Running the length of a closed water drum, this part joins its two ends and carries a towing frame outside each: the drum's end planes are 1,000 mm apart, and 4.5 mm inside each plane lies the outer face of a 3 mm mild-steel hub plate with a 20.3 mm bore. At each end an M10 bolt enters by 19 mm and clamps a 20 mm washer and a journal against the end face with about 10 kN. The frame pulls with 500 N at 14 mm beyond each end plane, warm water pushes the drum's ends apart with up to 1,390 N, the joint at the plates must be watertight, and 10,000 are needed a year.

One solid bar does both jobs: it ties the drum's ends together and keeps the two journals in line. I use 20 mm bright S235, which enters the plates with 0.3 mm of play and welds to them all round.

Bending is small. At the plate, 500 N × 18.5 mm over 736 mm³, counting the tapped hole, is 13 MPa. The bar is cut to 1,000 mm, flush with the end planes, so it can stand on the same table as the drum's end while they are tacked. A 1 mm chamfer leads it through the second plate.

Each end is tapped M10 for 22 mm and drilled to 28 mm, so the bolt's 19 mm never reaches the end of the thread. The end face left between thread and chamfer carries the 10 kN at about 57 MPa on average.

The part in CadQuery (millimetres):

```python
"""Axle. It ends flush with the rims, so axle and first head stand on one table to be tacked."""

import cadquery as cq

DRUM_L = 1000
AXLE_D, AXLE_LEAD = 20, 1  # one bar through both heads
M10, M10_CORE, TAP_DEPTH, DRILL_DEPTH = 10, 8.5, 22, 28

axle = (
    cq.Workplane("XY")
    .circle(AXLE_D / 2)
    .extrude(DRUM_L / 2, both=True)
    .edges("%CIRCLE")
    .chamfer(AXLE_LEAD)
)
for end in (">Z", "<Z"):
    axle = axle.faces(end).workplane().cboreHole(M10_CORE, M10, TAP_DEPTH, DRILL_DEPTH)

result = axle
```
